A hand crank sets the depth of cut through a right-angle drive. This part takes the motion from the crank's bevel gear and passes it to a spur pinion.

Measure along its axis from the point where the two shafts cross. The crank's gear has 20 straight teeth, module 2.5, face 11 mm, ratio 1:1. The spur pinion has a 30 mm bore, an 8 mm keyway and a width of 20 mm; it must sit from 46 to 66 mm. The part turns on a fixed steel stud of 15.95 mm diameter that reaches from 20 mm to a cast wall at 68 mm. That wall also takes the push of the bevel teeth. Torque is at most 10 N m, by hand and in both directions, with occasional oil. We build 120 machines a year, one part in each.

Gear and pinion seat are best as one piece: a separate bevel would need another key in a space only 68 mm long. It is turned from 20MnCr5, the teeth are cut on the five-axis machine, then it is case hardened and ground on its fits. The hard bore can run straight on the steel stud without a bush.

The 20-tooth crown matches its partner. At its mean radius of 21 mm, 10 N m gives 475 N, or about 60 MPa at the tooth root.

Behind the crown a 38 mm shoulder ends at 46 mm, where the pinion stops. The pinion's seat is 30.03 mm, a press fit, with a key seat 8 mm wide and 16 mm long. Under it 3 mm of wall remains over the 16 mm bore. The seat ends at 67.9 mm, so its end face bears on the wall with 0.1 mm of play.

The model, in build123d:

```python
"""Radial bevel."""

import math
from functools import cache
from typing import NamedTuple
from build123d import *

X = Vector(1, 0, 0)
Z = Vector(0, 0, 1)
BEVEL_BACKLASH = 0.2
PRESS = 0.03
ARBOR_D = 27
DIAL_X = 1652
NUT_WALL_X, RADIAL_GEAR_X = (1720, 1755), (1698, 1718)


class Gear(NamedTuple):
    module: float
    teeth: int
    width: float
    bore: float
    hub: float = 0


RADIAL_PINION = Gear(2.5, 32, 20, 30)
BEVEL_TEETH = 20
SMALL_BEVEL = (2.5, 11, 38)
RADIAL_BEVEL_KEY = (RADIAL_PINION.bore, sum(RADIAL_GEAR_X) / 2 - DIAL_X, 16)
CUT = Mode.SUBTRACT


def sin(angle):
    return math.sin(math.radians(angle))


def cos(angle):
    return math.cos(math.radians(angle))


def rounds(d, length, way, *places, mode=Mode.ADD):
    """Bosses or bores of one size, each running from its place along way."""
    add([Solid.make_cylinder(d / 2, length, Plane(Vector(p), z_dir=way)) for p in places], mode=mode)


def bores(d, length, way, *places):
    rounds(d, length, way, *places, mode=CUT)


def outline(points, plane=Plane.XY):
    """A flat face through corners (u, v) or (u, v, radius)."""
    face = Face(Wire.make_polygon([p[:2] for p in points]))
    for p in points:
        if len(p) == 3:
            face = face.fillet_2d(p[2], [face.vertices().sort_by_distance((*p[:2], 0))[0]])
    return face.transform_shape(plane.reverse_transform)


def turned(profile, at=Location(), mode=Mode.ADD):
    """A profile of (radius, z) corners revolved about z."""
    add(Solid.revolve(outline(profile, Plane.XZ), 360, Axis.Z).moved(at), mode=mode)


def steps(start, *rows, bore=0, edge=0.0):
    """The profile of a stepped shaft; each row is (where the step ends, its diameter). edge chamfers both ends."""
    side, z = [], start
    for end, d in rows:
        side += [(d / 2, z), (d / 2, end)]
        z = end
    if edge:
        (r0, _), (r1, _) = side[0], side[-1]
        side = [(r0 - edge, start), (r0, start + edge), *side[1:-1], (r1, z - edge), (r1 - edge, z)]
    return [(bore / 2, start), *side, (bore / 2, z)]


KEYS = {17: (5, 5, 3, 2.3), 22: (6, 6, 3.5, 2.8), 30: (8, 7, 4, 3.3), 38: (10, 8, 5, 3.3), 44: (12, 8, 5, 3.3), 50: (14, 9, 5.5, 3.8), 58: (16, 10, 6, 4.3)}


def key_size(d):
    if d == ARBOR_D:
        return 7, 7, 5, 2.8      # DIN 138, for cutters
    return KEYS[min(k for k in KEYS if round(d) <= k)]


def key_seat(d, middle, length):
    width, _, depth, _ = key_size(d)
    extrude(key_face(width, length, d / 2 - depth, middle), depth + 1, X, mode=CUT)


def key_face(width, length, x=0.0, z=0.0):
    with BuildSketch(Plane.YZ.offset(x)) as sketch:
        with Locations((0, z)):
            SlotOverall(length, width, rotation=90)
    return sketch.sketch


def half_tooth(module, teeth, r, backlash):
    """Half the angle that a 20 degree involute tooth fills at radius r."""
    base, inv = module * teeth / 2 * cos(20), lambda a: math.tan(a) - a
    return math.degrees((math.pi * module / 2 - backlash) / (module * teeth) + inv(math.radians(20)) - inv(math.acos(min(base / r, 1))))


def bevel_back(size):
    """How far a crown's back face lies from the apex."""
    return size[0] * (BEVEL_TEETH / 2 + 1.8 * sin(45))


@cache
def bevel_crown(size):
    """Straight mitre teeth on a body that lies above the cone's apex at the origin."""
    (module, face, _), teeth = size, BEVEL_TEETH
    r, cone, virtual = module * teeth / 2, module * teeth / 2 / cos(45), teeth / cos(45)
    inner = 1 - face / cone
    back = lambda h: (r + h * cos(45), r - h * sin(45))
    root, tip = back(-1.2 * module), back(module)
    gap = lambda h: 180 / teeth - half_tooth(module, virtual, cone + h, BEVEL_BACKLASH) / cos(45)
    heights = [module * f for f in (-1.2, -0.1, 1.15)]
    point = lambda h, side: Vector(back(h)[0], side * back(h)[0] * math.radians(gap(h)), back(h)[1])
    left, right = ([point(h, side) for h in heights] for side in (-1, 1))
    section = Wire([Edge.make_three_point_arc(*left), Edge.make_line(left[2], right[2]), Edge.make_three_point_arc(*right), Edge.make_line(right[0], left[0])])
    cutter = Solid.make_loft([section.transform_geometry(Matrix([[f, 0, 0, 0], [0, f, 0, 0], [0, 0, f, 0]])) for f in (inner - 0.08, 1.06)], ruled=True)
    with BuildPart() as part:
        turned([(0, root[1] * inner), (root[0] * inner, root[1] * inner), (tip[0] * inner, tip[1] * inner), tip, back(-1.8 * module), (0, bevel_back(size))])
        add([cutter.rotate(Axis.Z, (k + 0.5) * 360 / teeth) for k in range(teeth)], mode=CUT)
    return part.part


def small_bevel(*rows):
    add(bevel_crown(SMALL_BEVEL))
    turned(steps(27, *rows))


with BuildPart() as part:
    small_bevel((RADIAL_GEAR_X[0] - DIAL_X, 38), (NUT_WALL_X[0] - DIAL_X - 0.1, 30 + PRESS))
    key_seat(*RADIAL_BEVEL_KEY)
    bores(16, 80, Z, (0, 0, 0))

result = part.part
```
